This is the fixed half of a drone's outrunner motor: it holds the wound stator and both shaft bearings and stands on a 3 mm thick mount, which is 58 mm wide and runs on past the base both ways along the drone's arm. The stator's three leads go down through a grommet in the mount, 32.5 mm from the axis on the arm's centre line, toward the frame (-x); its head is 14.3 mm across and stands 1.5 mm high. Heights count from the mount's face. Four M4 screws on a 40 mm circle come up through the mount and reach 7 mm; the bearings, 24 mm outside and 6 mm wide, lie at 0 to 6 and 19 to 25 mm with a spacer between them; the stator has a 34 mm bore and stands from 9 to 27 mm, its coils hanging down to 5.5 mm; a 15 mm spacer turns with the shaft above the upper bearing. A magnet ring of 88 mm bore and 92 mm outside turns round it all from 4.5 mm up. The shaft pulls upward with 120 N, the stator reacts with 4.2 N m, and air must reach the coils from below, in spray. 1,200 a year.

Both bearings and the stator must share one axis, so I turn the base from 6061 and bore the 24 mm bearing seat in one pass, 25 mm deep. It ends at a lip of 21 mm bore. The upper bearing's outer ring pushes against that lip, which takes the 120 N of lift, and the 15 mm spacer turns freely inside it.

The tower is 33.95 mm across, which leaves room for a bond in the stator's bore. A 48 mm step, 9 mm high, sets the stator's height and gives the M4 screws their depth of thread.

Outside the step the flange is only 3 mm thick, below the coils and the turning ring, and 88 mm across. Six windows lie between radii of 25 and 40 mm, with ribs of 7 mm between them. They let air in only beside the 58 mm mount, which shuts the two on the arm's centre line and more than half of each of the other four: about 670 of 2,370 mm² stay open. So the coils' heat must be measured on this mount, not on an open stand. The window toward the frame takes the leads' grommet, with 0.35 mm to spare inward and outward; a base put on a quarter turn round would set a rib on it. The windows and threads are milled afterwards, and the part is anodised with its seats masked.

CAD program (build123d, mm):

```python
"""Motor base."""

import math
from build123d import *

CUT = Mode.SUBTRACT
LEAD_IN = 0.5


def sin(a):
    return math.sin(math.radians(a))


def cos(a):
    return math.cos(math.radians(a))


def tan(a):
    return math.tan(math.radians(a))


def round_about(r, count, start=0):
    return [(r * cos(start + 360 * k / count), r * sin(start + 360 * k / count)) for k in range(count)]


MOTOR_D = 92
STATOR_Z = 9
STATOR_BORE = 34
BASE_D, BASE_T, BASE_STEP, TOWER_H = 88, 3, 48, 28
MOTOR_SCREWS = round_about(20, 4, 45)
BEARING_D = 24
BEARING_W = 6
SPACER_L = 13
LIP_D = 21
WINDOWS, WINDOW_R, WINDOW_RIB, WINDOW_CORNER = 6, (25, 40), 7, 3.5


def revolved(outside, inside=()):
    """The half section of a turned piece, from its outside and inside outlines (radius, z), both with z rising."""
    inside = inside or [(0, outside[0][1]), (0, outside[-1][1])]
    with BuildSketch(Plane.XZ) as section:
        Polygon(*outside, *reversed(inside), align=None)
    return section.sketch


def window_outline():
    """One cooling window, about +x."""
    half = 180 / WINDOWS
    with BuildSketch() as window:
        Circle(WINDOW_R[1])
        Circle(WINDOW_R[0], mode=CUT)
        with Locations((WINDOW_RIB / 2 / sin(half), 0)):
            Polygon((0, 0), (MOTOR_D, -MOTOR_D * tan(half)), (MOTOR_D, MOTOR_D * tan(half)), align=None, mode=Mode.INTERSECT)
        fillet(window.vertices().filter_by(lambda v: abs(v.Y) > 1), WINDOW_CORNER)
    return window.sketch


def cut_windows():
    with BuildSketch() as windows:
        with PolarLocations(0, WINDOWS):
            add(window_outline())
    return windows.sketch


TOWER_R, BEARING_TOP = STATOR_BORE / 2 - 0.025, 2 * BEARING_W + SPACER_L
BASE_OUTSIDE = [(BASE_D / 2 - LEAD_IN, 0), (BASE_D / 2, LEAD_IN), (BASE_D / 2, BASE_T), (BASE_STEP / 2, BASE_T), (BASE_STEP / 2, STATOR_Z), (TOWER_R, STATOR_Z),
                (TOWER_R, TOWER_H - LEAD_IN), (TOWER_R - LEAD_IN, TOWER_H)]
BASE_INSIDE = [(BEARING_D / 2 + 0.3, 0), (BEARING_D / 2, 0.5), (BEARING_D / 2, BEARING_TOP), (LIP_D / 2, BEARING_TOP), (LIP_D / 2, TOWER_H)]

with BuildPart() as base:
    revolve(revolved(BASE_OUTSIDE, BASE_INSIDE))
    extrude(cut_windows(), BASE_T, mode=CUT)
    with Locations(MOTOR_SCREWS):
        Hole(2)

result = base.part
```
